Fitters open the rear of this servo motor to change its encoder and connector. The piece wanted closes that opening. Datum: joint face z = 0, rearward negative, y up.

- The shield's joint face is 114 wide and 105 high, arched at top and bottom, with a rim 3.2 mm wide.
- Threads for four M4 screws at (±30, ±41.5), in bosses 11 across.
- Two 3 mm dowels at (±14, -46) stand 2.1 mm out of the shield.
- The encoder, 37 across on the axis, reaches z = -11.3; leave 2 mm of air behind it.
- Room behind the joint: 25 mm.
- IP65 against hosing, also after repeated opening; the screw holes must not need sealing.
- 5,000 a year.

A shallow, thin shell with a curved outside suits pressure die casting, and 5,000 a year carries the tool. A380 fills a wall of 3.6 mm, and the sides have draft.

The encoder needs depth only in the middle. So the cover is a 3.5 mm plate at top and bottom, where the screws sit, with a domed band across it. The crown stands 19 mm behind the joint and its inside 15.4 mm, which leaves about 4 mm behind the encoder on the axis.

The seal is a 1.5 mm O-ring in a milled groove, 2 wide and 1.15 deep, which squeezes it by 0.35 mm. The groove follows the shield's rim and bends inboard of each screw, so water in a screw hole stays outside.

The dowel holes are 3.1 mm and 2.4 deep: the cover drops on by hand and the dowels don't bottom.

The part in CadQuery (millimetres):

```python
"""Encoder cover."""

import math
import cadquery as cq

SQUARE = 116
HALF = SQUARE / 2
SHIELD_L = 37
COVER_L = 19
TOP_FLAT, SIDE_FLAT, WALL_LEAN, EDGE_R = 63, 50.6, 20, 1
BAND_ROOT_Y = 27.6
DOWEL_SLIP = 3.1
STOCK = 1
COVER_STOCK = 0.5
SHIELD_DRAFT = 1.3
CORE_DRAFT = 2
ARCH_TOP = 52.5
ARCH_R = 100
COVER_SCREW_AT, COVER_PLATE, COVER_SEAT, SPOT_FACE_D = (30, 41.5), 3.5, 3, 8
COVER_DOWELS = [(14, -46), (-14, -46)]
COVER_DOWEL_DEPTH = 2.4
COVER_WALL = 3.6
COVER_GROOVE = (2, 1.15)
GROOVE_INSET, GROOVE_BEND = 1.9, 4  # its middle from the edge; its radius at the corners and round the screws
DOME_R, DOME_KNEE, DOME_BASE_TOP, DOME_END, DOME_END_TOP, DOME_EDGE = 240, 4.3, 29.2, (44.5, 23.3), 24, 1.5
BADGE = (28, 7, 0.6)  # raised field on the crown
CLEAR = {2.5: 2.7, 3: 3.4, 4: 4.5}


def tan(degrees):
    return math.tan(math.radians(degrees))


def four(x, y):
    return [(x, y), (-x, y), (-x, -y), (x, -y)]


def all_round(quarter):
    """The closed outline that a first quadrant gives by symmetry."""
    half = quarter + [(-x, y) for x, y in reversed(quarter)]
    return half + [(-x, -y) for x, y in half]


def outer_wire(sketch):
    return sketch.reset().faces().val().outerWire()


def drafted(sketch, z0, z1, angle):
    """The outline at z0, narrowing toward z1 by the draft."""
    near = outer_wire(sketch)
    far = near.offset2D(-abs(z1 - z0) * tan(angle), "intersection")[0]
    loft = cq.Solid.makeLoft(
        [near.moved(cq.Location((0, 0, z0))), far.moved(cq.Location((0, 0, z1)))], True
    )
    return cq.Workplane(obj=loft)


def wall_x(y):
    return TOP_FLAT / 2 + (HALF - y) * tan(WALL_LEAN)


PLAIN_SECTION = all_round([(HALF, SIDE_FLAT / 2), (wall_x(BAND_ROOT_Y), BAND_ROOT_Y), (TOP_FLAT / 2, HALF)])


def arched(sketch, radius):
    """The sketch, cut to the arches at top and bottom."""
    for side in (1, -1):
        sketch = sketch.push([(0, side * (ARCH_TOP - ARCH_R))]).circle(radius, mode="i").reset()
    return sketch


def rear_outline(inset):
    """The shield's outline at its rear face, less inset all round."""
    rear = (
        cq.Workplane()
        .polyline(PLAIN_SECTION)
        .close()
        .offset2D(-inset - (SHIELD_L + STOCK) * tan(SHIELD_DRAFT), "intersection")
        .val()
    )
    return arched(cq.Sketch().face(rear), ARCH_R - inset)


def band(half_w, half_h, top, radius, z):
    """A section of the cover's dome: straight sides, arched top and bottom."""
    wire = (
        cq.Workplane()
        .moveTo(half_w, -half_h)
        .lineTo(half_w, half_h)
        .threePointArc((0, top), (-half_w, half_h))
        .lineTo(-half_w, -half_h)
        .threePointArc((0, -top), (half_w, -half_h))
        .close()
        .val()
    )
    return wire.fillet2D(radius, wire.Vertices()).moved(cq.Location((0, 0, z)))


def dome(wall):
    """The band across the cover, or with a wall the room inside it."""
    inset, lean = (SHIELD_L + STOCK) * tan(SHIELD_DRAFT) + wall, (DOME_KNEE + COVER_STOCK) * tan(CORE_DRAFT + wall / 2)
    base = (HALF - inset - 0.3 * wall, SIDE_FLAT / 2 + 0.1 - inset, DOME_BASE_TOP - wall)
    end = (DOME_END[0] - 1.3 * wall, DOME_END[1] - wall, DOME_END_TOP - wall)
    knee, radius = [size - lean for size in base], EDGE_R + wall / 2
    body = cq.Solid.makeLoft(
        [band(*base, radius, COVER_STOCK), band(*knee, radius, -DOME_KNEE), band(*end, 4, -COVER_L - 1)], True
    )
    crown = cq.Workplane(
        cq.Plane(origin=(0, 0, DOME_R - COVER_L), xDir=(0, 0, 1), normal=(0, 1, 0))
    ).sphere(DOME_R - wall)
    return cq.Workplane(obj=body).intersect(crown).faces("%SPHERE").edges().fillet(DOME_EDGE)


def cover_casting():
    inset = (SHIELD_L + STOCK) * tan(SHIELD_DRAFT) / math.cos(math.radians(WALL_LEAN))
    points = all_round([(wall_x(20) - inset, 20), (TOP_FLAT / 2 - inset, HALF)])
    plate = arched(cq.Sketch().polygon([*points, points[0]]), ARCH_R).vertices().fillet(EDGE_R + 0.4)
    badge = cq.Sketch().rect(BADGE[0], BADGE[1] + 0.3).vertices().fillet(1)
    return (
        drafted(plate, COVER_STOCK, -COVER_PLATE, CORE_DRAFT)
        .faces("<Z")
        .edges()
        .fillet(0.8)
        .union(dome(0))
        .union(drafted(badge, -COVER_L + 1, -COVER_L - BADGE[2], 5))
        .cut(dome(COVER_WALL))
    )


def cover_seal_line():
    """The middle of the O-ring's groove: along the shield's wall, and inboard of the four screws."""
    inner = (
        rear_outline(GROOVE_INSET + GROOVE_BEND)
        .push(four(*COVER_SCREW_AT))
        .circle(2 * GROOVE_BEND, mode="s")
    )
    line = outer_wire(inner).offset2D(GROOVE_BEND)[0]
    # the four inward corners at the root of the band
    corners = [v for v in line.Vertices() if abs(v.X) < 45 and 20 < abs(v.Y) < 30]
    return line.fillet2D(3, corners)


def make_encoder_cover():
    wide, deep = COVER_GROOVE
    line = cover_seal_line()
    groove = cq.Solid.extrudeLinear(
        line.offset2D(wide / 2)[0], [line.offset2D(-wide / 2)[0]], cq.Vector(0, 0, -deep)
    )
    stock = cq.Workplane().box(2 * SQUARE, 2 * SQUARE, COVER_L, centered=(True, True, False))
    screws = cq.Workplane().pushPoints(four(*COVER_SCREW_AT)).circle(CLEAR[4] / 2).extrude(-COVER_PLATE)
    seats = (
        cq.Workplane("XY", origin=(0, 0, -COVER_SEAT))
        .pushPoints(four(*COVER_SCREW_AT))
        .circle(SPOT_FACE_D / 2)
        .extrude(-1)
    )
    dowels = cq.Workplane().pushPoints(COVER_DOWELS).circle(DOWEL_SLIP / 2).extrude(-COVER_DOWEL_DEPTH)
    return (
        cover_casting()
        .cut(stock)
        .cut(cq.Workplane(obj=groove))
        .cut(screws)
        .cut(seats)
        .cut(dowels)
    )


result = make_encoder_cover()
```
